Four of these in each fuse block, 80,000 a year, clamp a MIDI fuse onto a common copper bar. The bar is 5 mm thick with 5.5 mm holes, and its underside must sit 15.5 mm above the mounting panel. On it lie the 0.8 mm fuse blade, sometimes a lug up to 2.5 mm thick, a 1 mm washer, a 1.2 mm spring washer and a 4.7 mm nut, M5 × 0.8, tightened to 5 N·m. A moulded glass-filled nylon base surrounds the foot with a boss 15.5 mm across, from 2 to 14 mm above the panel. The panel may be metal, so live parts keep 3 mm away. Air is damp and salty, parts reach 125 °C, and creep of the nylon must not slacken the joint.

Tightening gives about 5 / (0.2 × 0.005) = 5 kN, and the bar has to take it on the stud's collar, not on nylon. A 9 mm hexagon bears on the copper at about 146 MPa round the 5.5 mm hole. An 8 mm one, the nut's size, would reach about 230 MPa and risk denting it.

The same hexagon runs 7.5 mm into the boss and holds the torque at 49 MPa on its flats. An 11.5 mm flange at the foot, 4.5 mm off the panel, stops it pulling out.

With the thickest lug the nut ends at 30.7 mm, so the tip at 33 mm leaves 2.3 mm showing. The thread starts 1.2 mm above the collar, inside the bar's thickness.

I choose 304 stainless of class A2-70, which yields at 450 MPa, headed, thread rolled and passivated, as it has no plating to wear through in salt air. Its thread carries 352 MPa in tension. With the twist of tightening that is close to yield, so 5 N·m is a firm upper limit.

The part in build123d (millimetres):

```python
"""M5 bus stud, tip up, with z = 0 at the top of the base, 14 mm above the mounting panel."""

from collections import namedtuple
from math import cos, radians, tan
from build123d import *

SEAT = 20.5  # the busbar's top, on which the fuse lies, above the panel
DECK = 14
Size = namedtuple("Size", "d pitch flats nut bore washer_d washer_t spring_d spring_b spring_t collar neck_d flange_d boss_d pin_d")
M5 = Size(d=5, pitch=0.8, flats=8, nut=4.7, bore=5.3, washer_d=10, washer_t=1, spring_d=9.2, spring_b=1.8, spring_t=1.2,
          collar=9, neck_d=4.4, flange_d=11.5, boss_d=15.5, pin_d=3)
M5_TIP = 33
POINT, RUN_OUT, NECK_R = 0.9, 1.5, 0.05  # the tip's chamfer and the neck's length in pitches, its root radius in diameters
FOOT, FLANGE_T, FLANGE_EDGE = 4.5, 2, 0.4  # FOOT: from the mounting panel to the live end of a stud
BUS_T = 5
BUS_SEAT = SEAT - BUS_T
ON_FLOOR = (Align.CENTER, Align.CENTER, Align.MIN)


def corner_r(flats):
    """A radius that just takes in the hexagon."""
    return flats / 2 / cos(radians(30)) + 0.2


def chamfered(flats, z, inward):
    """The 30 degree chamfer of a hexagon's corners at its face z, as two points of a half section."""
    face = flats / 2 - 0.2
    return [(face, z), (corner_r(flats), z + inward * (corner_r(flats) - face) * tan(radians(30)))][::inward]


size = M5
seat = BUS_SEAT
tip = M5_TIP

seat, tip, end = seat - DECK, tip - DECK, FOOT - DECK
r, neck, point, thread = size.d / 2, size.neck_d / 2, POINT * size.pitch, seat + RUN_OUT * size.pitch
with BuildPart() as part:
    with BuildSketch(Plane.YZ) as half:  # the hexagon runs down through the boss and takes the nut's torque
        Polygon((0, end), (corner_r(size.collar), end), *chamfered(size.collar, seat, -1), (neck, seat),
                (neck, thread - size.pitch / 2), (r, thread), (r, tip - point), (r - point, tip), (0, tip), align=None)
        fillet(half.vertices().sort_by_distance((neck, seat))[0], NECK_R * size.d)
    revolve(axis=Axis.Z)
    with BuildSketch():
        RegularPolygon(size.collar / 2, 6, major_radius=False)
    extrude(amount=tip, both=True, mode=Mode.INTERSECT)
    with Locations((0, 0, end)):  # a flange against pulling out
        Cylinder(size.flange_d / 2, FLANGE_T, align=ON_FLOOR)
    chamfer(part.edges().group_by(Axis.Z)[0], FLANGE_EDGE)

result = part.part
```
